This is the bright outer skin of a car door's pull grip, the part people see and hold. Measure x forwards, y into the door from its skin, z up from the grip's middle. A structural core fills it from the door side and carries the 500 N pull; the shell must stay tight on it and take knocks. Two thread-forming screws, 3.5 x 13 mm, come through the core at x = -45.5 and 89.5, z = 0. Their heads seat at y = -23.8 and -16.5, on 2.35 mm of core. The grip's ends rest on pads at y = -11, in a seat 207 x 31.5 mm centred on x = 20. Nothing may stand more than 50 mm off the skin, and fingers need x = -30 to 70 free out to y = -20. Sun, salt, -40 to 85 C. 100,000 a year.

A bright skin that isn't structural suggests plated plastic: PC-ABS, injection moulded and chromed. PC-ABS plates well and is tougher than plain ABS when knocked in the cold.

The wall is 2.2 mm and the back is open, so the mould's core draws straight out towards the door. The upper and lower sides lean 4.5 degrees for that. The outer edges are rounded to 3.5 mm and the edges of the finger arch to 1.5 mm, because plating builds up on sharp edges and fingers press there.

The grip is 201.5 mm long and 29 mm high, bowed to a radius of 580 mm, with bevelled ends. It stands 41 mm off the skin.

Two bosses, 6.5 mm across at their ends, meet the core where the screws come through. About 10 mm of each screw sits in its boss. The pilot holes stop 1.9 mm under the show face.

CAD program (FreeCAD, mm):

```python
"""Grip shell."""

import FreeCAD as App
import Part
from FreeCAD import Vector
from math import cos, radians, tan

WALL = 2.5
DRAFT = 0.6
LENGTH = 280
SEAT_Y = -8
PAD_T = 3
GRIP_X0, GRIP_X1, GRIP_H, GRIP_DRAFT, REAR_BEVEL, FRONT_BEVEL = -81.5, 120, 29, 4.5, 38, 30
BASE_Y, NOSE_Y, BOW_X, BOW_R, GRIP_CROWN_R, EDGE_R = SEAT_Y - PAD_T, -41, -2, 580, 60, 3.5
ARCH_X0, ARCH_X1, ARCH_RS, ARCH_LEANS, ARCH_EDGE_R, BAR_T = -49, 82.5, (17, 13), (28, 16), 1.5, 15
SHELL = 2.2
SCREWS, SCREW_BOSS_D = ((-45.5, -23.8), (89.5, -16.5)), 7
PILOT_D = 2.8


def slope(angle):
    return tan(radians(angle))


def prism(points, direction):
    return Part.Face(Part.makePolygon(points + points[:1])).extrude(direction)


def peg(x, z, d, y0, y1, taper=DRAFT):
    """A round boss or cored hole along y: d across at y1, wider toward y0."""
    depth = abs(y1 - y0)
    return Part.makeCone(
        d / 2 + depth * slope(taper), d / 2, depth, Vector(x, y0, z), Vector(0, y1 - y0, 0)
    )


def grip_plan(inset):
    """The grip's bevelled ends as seen from above, out to beyond the bow."""
    deep = BASE_Y - NOSE_Y + 1
    x0, x1 = GRIP_X0 + inset / cos(radians(REAR_BEVEL)), GRIP_X1 - inset / cos(radians(FRONT_BEVEL))
    return prism(
        [
            Vector(x0, BASE_Y, -GRIP_H),
            Vector(x0 + deep * slope(REAR_BEVEL), NOSE_Y - 1, -GRIP_H),
            Vector(x1 - deep * slope(FRONT_BEVEL), NOSE_Y - 1, -GRIP_H),
            Vector(x1, BASE_Y, -GRIP_H),
        ],
        Vector(0, 0, 2 * GRIP_H),
    )


def grip_body(inset):
    bow_centre = Vector(BOW_X, NOSE_Y + BOW_R, 0)
    crown = Part.makeCircle(
        GRIP_CROWN_R - inset, Vector(BOW_X, NOSE_Y + GRIP_CROWN_R, 0), Vector(1, 0, 0)
    )
    bow = Part.Face(Part.Wire(crown)).revolve(bow_centre, Vector(0, 0, 1), 30)
    bow.rotate(bow_centre, Vector(0, 0, 1), -15)
    deep = BASE_Y - NOSE_Y + 1
    half = GRIP_H / 2 - inset
    tip = half - deep * slope(GRIP_DRAFT)
    section = prism(
        [
            Vector(-LENGTH, BASE_Y, -half),
            Vector(-LENGTH, BASE_Y, half),
            Vector(-LENGTH, BASE_Y - deep, tip),
            Vector(-LENGTH, BASE_Y - deep, -tip),
        ],
        Vector(2 * LENGTH, 0, 0),
    )
    body = bow.common(grip_plan(inset)).common(section)
    edges = [e for e in body.Edges if e.CenterOfMass.y < BASE_Y - 0.01]
    return body.makeFillet(EDGE_R - inset, edges)


def arch():
    """The room for the fingers, as seen from above."""
    rear, front = map(slope, ARCH_LEANS)
    bar = Part.makeCylinder(BOW_R - BAR_T, 2 * GRIP_H, Vector(BOW_X, NOSE_Y + BOW_R, -GRIP_H))
    room = prism(
        [
            Vector(ARCH_X0 - 3 * rear, BASE_Y + 3, -GRIP_H),
            Vector(ARCH_X0 + 30 * rear, BASE_Y - 30, -GRIP_H),
            Vector(ARCH_X1 - 30 * front, BASE_Y - 30, -GRIP_H),
            Vector(ARCH_X1 + 3 * front, BASE_Y + 3, -GRIP_H),
        ],
        Vector(0, 0, 2 * GRIP_H),
    ).common(bar)
    for x, radius in zip((ARCH_X0, ARCH_X1), ARCH_RS):
        below = Vector(x, BASE_Y - 30, 0)
        corner = min(room.Edges, key=lambda e: (e.CenterOfMass - below).Length)
        room = room.makeFillet(radius, [corner])
    return room


def make_grip_shell():
    shell = grip_body(0).cut(arch())
    # the rims of the arch, on both sides of the grip
    around = App.BoundBox(
        ARCH_X0 - 1, NOSE_Y + BAR_T - 1, -GRIP_H,
        ARCH_X1 + 1, BASE_Y + 1, GRIP_H,
    )
    rims = [
        e for e in shell.Edges
        if around.isInside(e.CenterOfMass) and abs(e.CenterOfMass.z) > 1
    ]
    shell = shell.makeFillet(ARCH_EDGE_R, rims).cut(grip_body(SHELL))
    for x, y in SCREWS:
        boss = peg(x, 0, SCREW_BOSS_D - 0.5, NOSE_Y, y - WALL).common(grip_body(SHELL / 2))
        pilot = peg(x, 0, PILOT_D - 0.15, y - WALL, NOSE_Y, 0.5).common(grip_body(SHELL - 0.3))
        shell = shell.fuse(boss).cut(pilot)
    return shell


result = make_grip_shell()
Part.show(result)
```
